Please design the gear case at the right end of a floor robot's main brush. It carries the roller by one end, as the other end is free.

Datum: the brush axis at the end face of the brush housing; x forward, y up, z outward. The housing's end is a shell of outer radius 22 above the axis; from there its sides run almost straight down and end flat 11 mm below the axis, 7 mm above the floor. This case must close it. The housing takes two ST2.9 screws, at (0, 25) and (25.5, -8).

- Brush shaft: 10 × 19 × 5 ball bearing near the roller, which begins at z -4.5. A second bearing sits in the lid, centred at z 13.8.
- Gears: tip radius 12.8 on the axis, and 14.4 on a 2.5 mm pin at (18.1, 8.5). They end at z 11.7.
- Motor: 24.4 mm across, towards -z at (33.5, 15.6); two M3 holes 17 apart.

The floor pushes on the roller with about 3 N, 75 mm inside the face. Drive: 0.05 N m at 1,200 rpm. Fine dust everywhere. 200,000 a year.

The roller overhangs, so this piece has to hold a bearing stiffly and keep three gear centres. Glass-filled nylon does both.

The bearing sits at z -3 to 2, in a boss that reaches into the housing and stops 0.2 mm short of the roller. That shortens the overhang and leaves 14.3 mm to the bearing in the lid. The floor's push loads that one with 3 × 75/14.3 = 16 N, and this one with 19 N. The drive adds a drag of 0.05/0.018 = 2.8 N where the roller meets the floor, square to the push, and 4.4 N at the teeth of the shaft's gear. Together that makes at most 25 N there and 27 N here, which is light for both.

The 2 mm floor is also the housing's end wall: it copies the shell's round top, straight sides and flat. The motor screws to the same floor and lies alongside the housing, so the drive adds little width.

The side wall is 1.6 mm thick and 12 mm high, and wraps the gears closely. Two posts let long screws clamp lid, case and housing together. The mould opens along the shaft without slides.

The part in CadQuery (millimetres):

```python
"""Brush gear case."""

import math
import cadquery as cq

DRAFT = 0.5
WALL = 2
CLEAR = 3.2
SMALL_COVE, ROOT = 0.9, 0.5  # inside radii between thin walls, and at the roots of ribs and bosses
motor_holes = 17
gear_pin_d, pin_floor = 2.5, 0.65  # each pin lies between two blind holes
brush_stages = [(0.5, 12, 56), (0.8, 20, 30)]
brush_slope = 25
brush_mid, brush_reach = (sum(m * (a + b) / 2 for m, a, b in brush_stages[k:]) for k in (1, 0))
brush_r = 18
scroll_r = 20
scroll_z = 7
brush_case_h = 12
brush_screws = [(0, 25), (25.5, -8)]


def polar(r, angle, x=0, y=0):
    return x + r * math.cos(math.radians(angle)), y + r * math.sin(math.radians(angle))


def hull(z, *circles):
    """The outline round circles (x, y, r), given anticlockwise, at the level z."""
    normals = [math.degrees(math.atan2(b[1] - a[1], b[0] - a[0]) - math.acos((a[2] - b[2]) / math.dist(a[:2], b[:2]))) for a, b in zip(circles, circles[1:] + circles[:1])]
    x, y, r = circles[0]
    outline = cq.Workplane("XY", origin=(0, 0, z)).moveTo(*polar(r, normals[-1], x, y))
    for k, (x, y, r) in enumerate(circles):
        u, v, w = circles[(k + 1) % len(circles)]
        middle = normals[k - 1] + (normals[k] - normals[k - 1]) % 360 / 2
        outline = outline.threePointArc(polar(r, middle, x, y), polar(r, normals[k], x, y)).lineTo(*polar(w, normals[k], u, v))
    return outline.close()


def turned(*profile):
    """The (r, z) profile revolved about z."""
    return cq.Workplane("XZ").polyline(profile).close().revolve(360, (0, 0), (0, 1))


def post(x, y, d, z0, z1, draft=DRAFT):
    tip = d / 2 - abs(z1 - z0) * math.tan(math.radians(draft))
    return turned((0, z0), (d / 2, z0), (tip, z1), (0, z1)).translate((x, y, 0))


def pilot(x, y, d, z0, z1):
    """A hole from z0 to z1 with a lead-in at its mouth."""
    way = math.copysign(0.3, z1 - z0)
    return turned((0, z0), (d / 2 + 0.3, z0), (d / 2, z0 + way), (d / 2, z1), (0, z1)).translate((x, y, 0))


def motor_face(x, angle):
    """Holes for the face of a 370 motor: its boss and two M3 screws 17 apart."""
    return (
        cq.Workplane("XY", origin=(0, 0, -1))
        .transformed(rotate=(0, 0, angle))
        .pushPoints([(x, 0)])
        .circle(6.6 / 2)
        .pushPoints([(x, -motor_holes / 2), (x, motor_holes / 2)])
        .circle(CLEAR / 2)
        .extrude(WALL + 2)
    )


def bearing_seat(x, y, top):
    """Seat of a bonded 6800 bearing, 19 by 5, with a lead-in at top and a lip behind it."""
    return turned((0, 0), (9.9, 0), (9.58, -0.4), (9.53, -5), (8, -5), (8, -7), (0, -7)).translate((x, y, top))


def brush_outline(z, inset=0):
    return hull(z, (0, 0, 15.2 - inset), (*brush_screws[1], 4.4 - inset), (*polar(brush_reach, brush_slope), 14.2 - inset), (*brush_screws[0], 4.4 - inset))


# round above, with draft below
scroll = (
    hull(0, (0, 0, scroll_r + WALL), (0, -40, scroll_r + WALL + 0.4))
    .extrude(WALL)
    .intersect(
        cq.Workplane("XY", origin=(0, scroll_z - brush_r, 0))
        .box(80, 40 - scroll_z + brush_r, WALL, centered=(True, False, False))
    )
)

# bearing boss with a cove round its foot
foot = 23 + 2 * (ROOT + 0.1)
boss = (
    cq.Workplane("XY")
    .box(foot, foot, 1, centered=(True, True, False))
    .union(post(0, 0, 23, 1, -4.3))
    .edges(cq.selectors.NearestToPointSelector((0, 0, 0)))
    .fillet(ROOT)
)

pocket = (
    brush_outline(brush_case_h + 1, 1.6)
    .extrude(WALL - brush_case_h - 1, taper=0.8)
    .faces("<Z")
    .edges()
    .fillet(SMALL_COVE)
)

case = brush_outline(0).extrude(brush_case_h, taper=0.8).union(scroll).union(boss).cut(pocket)

for u, v in brush_screws:
    case = case.union(post(u, v, 6.4, 1, brush_case_h))
case = case.union(post(*polar(brush_mid, brush_slope), 5.5, 1, 2.6))

case = (
    case.cut(bearing_seat(0, 0, WALL))
    .cut(motor_face(brush_reach, brush_slope))
    .cut(pilot(*polar(brush_mid, brush_slope), gear_pin_d - 0.02, 2.6, pin_floor))
)
for u, v in brush_screws:
    case = case.cut(post(u, v, CLEAR + 0.3, -1, brush_case_h + 1, 0.7))

result = case
```
